A spring-driven cam in an indoor switch is thrown over at every operation and needs a fixed post to end its swing in both directions. The post stands on a 3 mm frame plate, in a 6.2 mm hole 30 mm from the cam's spindle, and reaches the box's top wall 20 mm above the plate, where a 5.2 mm hole lets an M5 screw hang the mechanism from the wall. The cam is 3 mm thick, lies 11.5 mm above the plate, and meets the post with the rounded ends of a curved notch 10.4 mm wide; its spring falls from 206 to 60 N over 13 mm, so each blow carries up to 1.7 J. Yearly need: 2,000.

The cam strikes about 13 mm above the frame plate. A post fixed only there would take the whole blow as bending in its tail, so this one is held at both ends: peened into the plate and screwed to the top wall. It therefore also spaces the mechanism 20 mm below the wall and helps to carry it.

It is turned from 23MnB4, a bolt steel that is strong and still ductile enough to peen, then zinc plated. The body is 10 mm across, which leaves 0.4 mm of play in the notch and nearly matches its end radius, so the contact is spread. The 6 mm tail is peened to 8.5 mm behind the plate.

The M5 thread is 11 mm deep, over twice its diameter. Its drilling stops at 14 mm, so the lowest 6 mm of the body stays solid above the tail.

The part in CadQuery (millimetres):

```python
"""Stop post."""

import cadquery as cq

PLATE = 3
TAIL = 6
PEEN = (8.5, 1.5)
GAP = 20
STOP_POST_D = 10
POST_THREAD, POST_DRILL = (5, 11), (4.2, 14)

result = (
    cq.Workplane("XY", origin=(0, 0, -PLATE - PEEN[1]))
    .circle(PEEN[0] / 2)
    .extrude(PEEN[1])
    .faces(">Z")
    .workplane()
    .circle(TAIL / 2)
    .extrude(PLATE)
    .faces(">Z")
    .workplane()
    .circle(STOP_POST_D / 2)
    .extrude(GAP)
    .faces(">Z")
    .workplane()
    .hole(*POST_THREAD)
    .faces(">Z")
    .workplane()
    .hole(*POST_DRILL)
)
```
